- Carries one track module under the deck of a magnetic crawler, and brings it back to the same place after service.
- Datum: a line running fore and aft, 4.5 mm inboard of the face of the track's side plate that looks toward the belt. x runs outboard, y rearward from the front axle.
- Above: a 6 mm deck, its underside 71 mm over the steel.
- Below: the side plate's top edge, 51.5 mm over the steel, flat from x −4 to +4.5 and y 0 to 190.5, but for screw notches at y 50, 96 and 160. Deck and plate can both be drilled on the datum line.
- Room: magnet housings begin at x −9.5, the belt at x +6.5.
- Loads: 396 N upward at x +19.5; 290 N fore and aft at the steel.
- Wet, 0 to 40 °C.
- 80 a year.

The gap fixes the height: 71 − 51.5 = 19.5 mm. I fill it with a plain bar of 6061, milled from a block, 13 mm wide and 89 mm long, which stays between housing and belt.

The upward load tips the bar about its outboard edge with 396 × 15 = 5.9 N m. Screws on the datum line have a 4.5 mm lever, so three of them share 1.3 kN, or 440 N each, which M5 takes easily. The drive's pull adds up to 290 × 71 = 20.6 N m along the bar, at the deck. I spread the three 5.5 mm holes over 77 mm, which keeps that under 270 N at the end screws.

Clearance holes don't locate anything, so two 4 mm dowels do, 59 mm apart. Their holes are reamed 0.02 mm under size. The dowels stay in the bar when the track comes off. The outboard wall beside each screw is 1.75 mm.

The part in build123d (millimetres):

```python
"""Track bracket. Spacer bar between deck and side plate, whose two dowels locate both; x runs outward, and z = 0 is the bar's mid-height, 61.25 over the steel."""

from build123d import *

UP = (0, 0, 1)
SIDES = (-1, 1)
HANGING = (Align.CENTER, Align.CENTER, Align.MAX)
CLEARANCE = {2: 2.4, 2.5: 2.9, 3: 3.4, 4: 4.5, 5: 5.5}  # ISO 273, medium
LEAD = 0.3  # chamfer at the mouths of the dowel holes
TIGHT = 0.02
AXLE_Z = 30
PLATE_R = 21.5
PLATE_T = 13
NOSE_Z = 4.5
BRACKET_FRONT = 101
BRACKET_BACK = 190
BRACKET_SCREWS = (107, 145.5, 184)
BRACKET_DOWELS = (116, 175)
BRACKET_DOWEL = 4
DECK_Z = 71
BRACKET_H = DECK_Z - AXLE_Z - PLATE_R


def facing(point, out):
    """A place whose z axis points out of the work."""
    return Location(Plane(point, z_dir=out))


def hole(points, out, d, depth, lead=0):
    with Locations(*[facing(p, out) for p in points]):
        Cylinder(d / 2, depth, align=HANGING, mode=Mode.SUBTRACT)
        if lead:
            Cone(d / 2, d / 2 + lead, lead, align=HANGING, mode=Mode.SUBTRACT)


def plan(x0, x1, y0, y1, r=0):
    """A rectangle between two corners."""
    with BuildSketch() as sketch:
        with Locations(((x0 + x1) / 2, (y0 + y1) / 2)):
            RectangleRounded(x1 - x0, y1 - y0, r) if r else Rectangle(x1 - x0, y1 - y0)
    return sketch.sketch


with BuildPart() as bracket:
    extrude(plan(NOSE_Z - PLATE_T, NOSE_Z, BRACKET_FRONT, BRACKET_BACK, 1), BRACKET_H / 2, both=True)
    hole([(0, y, BRACKET_H / 2) for y in BRACKET_SCREWS], UP, CLEARANCE[5], BRACKET_H)
    for s in SIDES:
        hole([(0, y, s * BRACKET_H / 2) for y in BRACKET_DOWELS], (0, 0, s), BRACKET_DOWEL - TIGHT, BRACKET_H, LEAD)

result = bracket.part
```
